- Gives the removable lid of a robot's valve box something to be screwed to. One bar lies along the bottom wall, one along the top.
- Box walls: 2 mm steel sheet, 200 mm long outside. The lid closes flush over their edges.
- The bottom wall turns up at both ends in rounded corners, which leaves 148 mm of it flat.
- Lid: 3 mm steel with 5.5 mm holes, 100 mm apart, 10 mm in from the wall's inner face.
- The lid comes off a few times a year and must pull down evenly against dust.
- 240 a year.

The walls' edges are too thin for a thread, and a folded 2 mm lip would give one only two and a half turns. A 6 mm strip gives an M5 screw more than seven turns. An M5 × 8 screw through the 3 mm lid uses 5 mm of it and doesn't stick out behind.

The strip is 20 mm wide, which puts its threads on the middle line, 10 mm from the wall, with equal steel on both sides. It is 140 mm long, so its long edge sits on the flat of the bottom wall and stays 4 mm clear of each rounded corner. The same piece then serves at the top.

It is laser-cut from S235, tapped twice, and welded to the wall before painting.

CAD program (FreeCAD, mm):

```python
"""Lid bar."""

import FreeCAD as App
import Part
from FreeCAD import Vector


def grid(xs, ys):
    return [(x, y) for x in xs for y in ys]


def both(size, middle=0):
    return (middle - size, middle + size)


BOX_L = 200
BOX_H = 225
BOX_T = 2
LID_BAR_L, LID_BAR_W, LID_BAR_T = 140, 20, 6
LID_HOLES = grid(both(50, BOX_L / 2), (BOX_T + LID_BAR_W / 2, BOX_H - LID_BAR_W / 2))


def on(points, z):
    """The points of a pattern, on the face at height z."""
    return [Vector(x, y, z) for x, y in points]


def make_lid_bar():
    bar = Part.makeBox(LID_BAR_L, LID_BAR_W, LID_BAR_T,
                       Vector(-LID_BAR_L / 2, -LID_BAR_W / 2, -LID_BAR_T))
    for point in on([(x - BOX_L / 2, 0) for x, y in LID_HOLES[::2]], 0):
        bar = bar.cut(Part.makeCylinder(5 / 2, LID_BAR_T, point, Vector(0, 0, -1)))
    return bar


result = make_lid_bar()
Part.show(result)
```
